- Closes a hatch in the underside of an instrument's plastic base, and carries the main circuit board, which is serviced from below.
- Datum: the board's centre; x rearward, y left.
- Board: 120 (x) × 130, holes at ±54/±59, underside 8.5 above the plate.
- Hatch: x −63 to 80, y −68 to 68.
- Screw bosses in the base, for 2.9 screws, at −71/−76, −71/76, 88/−76 and 72/76.
- A case screw at 74/−100, in a bore 11.3 across, must stay within reach when the plate is on.
- A rubber foot, 17 across, stands at 125/−112. The bench is 8 below the base.
- One earth wire with an M4 ring tag ends here.
- Spills may reach the bench underneath. IEC 61010-1 applies: nothing burning may fall out.
- 2,000 a year.

If a part on the board burns, this plate has to catch it, so it is steel, 1.5 thick, with no vents. Zinc protects it over a wet bench and lets the earth tag make contact.

A flat sheet does the whole job. It lies against the base's underside and leaves 6.5 to the bench, enough for the screw heads.

Four 4.2 holes take clinched standoffs for the board. The board then comes down with the plate, and its leads can be unplugged through the hatch. The earth stud's hole is at x 70, midway between the board's edge at 60 and the hatch's at 80, so its nut clears both.

The outline is 202 × 186 overall, with a step. Forward of x 84 the right edge stops at y −84, which keeps the case screw's bore open. Behind that it runs on to −103, 0.5 short of the rubber foot.

Laser cutting needs no die, and tumbling removes the burrs.

The model, in CadQuery:

```python
"""Bottom plate. It carries the main board, which is plugged and trimmed from below while the optics stay in place.

x and y are the instrument's: the board's centre, the brief's datum, is at (216, -100) here. z is the plate's own, 0 at its underside, which lies 6.5 above the bench.
"""

import cadquery as cq

HEEL = 338
BOTTOM_T, BOTTOM_OUTLINE = 1.5, [(138, -17), (138, -184), (300, -184), (300, -203), (HEEL + 2, -203), (HEEL + 2, -17)]
BOTTOM_SCREWS = [(145, -176), (145, -24), (304, -176), (288, -24)]
BOTTOM_STUD = (286, -100)
STUD = 4
CLINCH = 4.2
MAIN_AT = (216, -100)
MAIN_HOLES = (108, 118)

result = (
    cq.Workplane("XY")
    .polyline(BOTTOM_OUTLINE)
    .close()
    .extrude(BOTTOM_T)
    .edges("|Z")
    .fillet(2)
    .faces(">Z")
    .workplane(origin=(0, 0, 0))
    .pushPoints(BOTTOM_SCREWS)
    .hole(3.8)
    .pushPoints([BOTTOM_STUD])
    .hole(STUD)
    .center(*MAIN_AT)
    .rarray(*MAIN_HOLES, 2, 2)
    .hole(CLINCH)
)
```
